Where a UV-C lamp passes through an end plate of its tower, the glass must not touch the plate's edge. The part wanted here lines that hole and guides the lamp as it is lowered in, end first.

Work from the plate's outer face, on the lamp's axis. The plate is 6 mm thick, with a 32.4 mm hole. A lamp holder is screwed onto the outer face; round the hole it has a recess 36.4 mm in diameter and 2 mm deep. The lamp's glass is 26 mm in diameter, 28 at most, and its metal cap 25 mm. On the inner side a reflector runs 23 mm from the axis. No more than 30 mm of the lamp may be hidden there.

It sits right against a 254 nm lamp for years and carries no load beyond a careless fitter. Each tower takes twelve, so 1,800 a year.

Plastic this close to a 254 nm lamp would turn brittle, so the collar is turned from 6061 aluminium and polished to reflect.

A 29 mm bore clears the largest glass by 0.5 mm on each side and the 25 mm cap by 2 mm. The body is 32 mm in diameter, which leaves a 1.5 mm wall, 0.2 mm of play in the plate and 7 mm to the reflector.

A flange of 36 x 2 mm fits the holder's recess. The holder traps it against the plate, with 1.8 mm of bearing all round the hole, so the collar needs no screws of its own.

It reaches 20 mm past the plate as a guide, within the 30 mm allowed. The flange end has a 1.5 mm chamfer to lead a lamp in from outside. The other end has 0.5 mm chamfers inside and out, so a lamp that enters from there meets no sharp edge either.

CAD program (build123d, mm):

```python
"""Lamp collar."""

from functools import cache
from build123d import *

COLLAR_D, COLLAR_H, COLLAR_BORE = 32, 20, 29  # T8 glass is 28 at most
COLLAR_FLANGE = (36, 2)
COLLAR_MOUTH = 1.5
TOP_T = 6


def turned(*points):
    """A solid turned about z from its half section (r, z)."""
    with BuildPart() as body:
        with BuildSketch(Plane.XZ):
            Polygon(*points, align=None)
        revolve(axis=Axis.Z)
    return body.part


COLLAR_L = TOP_T + COLLAR_H


@cache
def make_lamp_collar():
    """Passes through an end plate; the lamp holder clamps its flange."""
    r, bore, flange = COLLAR_D / 2, COLLAR_BORE / 2, COLLAR_FLANGE[0] / 2
    return turned((bore, COLLAR_FLANGE[1] - COLLAR_MOUTH), (bore + COLLAR_MOUTH, COLLAR_FLANGE[1]), (flange, COLLAR_FLANGE[1]), (flange, 0), (r, 0), (r, 0.5 - COLLAR_L), (r - 0.5, -COLLAR_L),
                  (bore + 0.5, -COLLAR_L), (bore, 0.5 - COLLAR_L))


result = make_lamp_collar()
```
